Four live busbars lie side by side in a steel casing. They must stay put at mid-length but grow freely towards both ends. Two of these parts, at the top and bottom edges, lock them to the casing. Zero: the casing's inner face, mid-length, the bars' middle.

- The casing is 2 mm steel, with a 14 mm hole at zero.
- The bars are 6 mm thick, at 8 mm pitch with their tape.
- Each has a taped notch 38 mm long, its floor 17 mm from the casing, with 3 mm corner radii. Notch walls are flat from 7.8 to 14 mm below the casing.
- Insulating boards stand at y ±16.
- Upright, the two parts share 205 N from each bar.
- They are three phases and neutral, up to 1,000 V; the casing is earthed.
- Fire may heat them to an estimated 550 °C.
- Quantity: 2,000 a year.

This key touches four taped live bars and an earthed casing, and must still hold at 550 °C. Plastics fail on heat and metals on insulation, so it is alumina, dry-pressed and fired.

A block 37 x 31 x 16 mm fills the notches, with 0.5 mm of play at each end and 1 mm under it. Its width covers all four bars and clears the boards by 0.5 mm. The lower edges are chamfered 1.5 mm, because square ones would foul the notches' 3 mm radii.

Each bar bears on it with 205 / 2 = 102.5 N over 6.2 x 6 mm, or 2.8 MPa.

A round peg, 13.5 mm across and 4 mm high, passes right through the casing's 2 mm wall. If the peg alone took the bending, 410 N at 10.9 mm on 242 mm³ would give about 18 MPa, low for alumina. Block and peg are pressed along the peg's axis, so nothing is undercut.

The model, in OpenSCAD:

```openscad
// Anchor.

$fn = 96;

PLAY = 1;  // the block's total play along, across and under it; the peg has half as much in its hole
BAR_T = 6;
WRAP_T = 1;  // ten layers of mica tape
EDGE_MICA_T = 3;
PAD_ROOM = 2;
STACK_PITCH = BAR_T + 2 * WRAP_T;
LIVE_W = 4 * STACK_PITCH;
NOTCH_L = 40;
NOTCH_D = 12;
ANCHOR_ROOM = NOTCH_L - 2 * WRAP_T;
PEG_HOLE = 14;
PEG_H = 4;
ANCHOR_CHAMFER = 1.5;

anchor_l = ANCHOR_ROOM - PLAY;
anchor_w = LIVE_W - PLAY;
anchor_h = NOTCH_D + EDGE_MICA_T + PAD_ROOM - PLAY;
eps = 0.01;

// block with its top at z = 0
module block(l, w, h) {
    translate([-l / 2, -w / 2, -h])
        cube([l, w, h]);
}

module anchor() {
    // body, chamfered around the bottom
    hull() {
        block(anchor_l, anchor_w, anchor_h - ANCHOR_CHAMFER);
        block(anchor_l - 2 * ANCHOR_CHAMFER, anchor_w - 2 * ANCHOR_CHAMFER, anchor_h);
    }
    // peg
    translate([0, 0, -eps])
        cylinder(r = (PEG_HOLE - PLAY / 2) / 2, h = PEG_H + eps);
}

anchor();
```
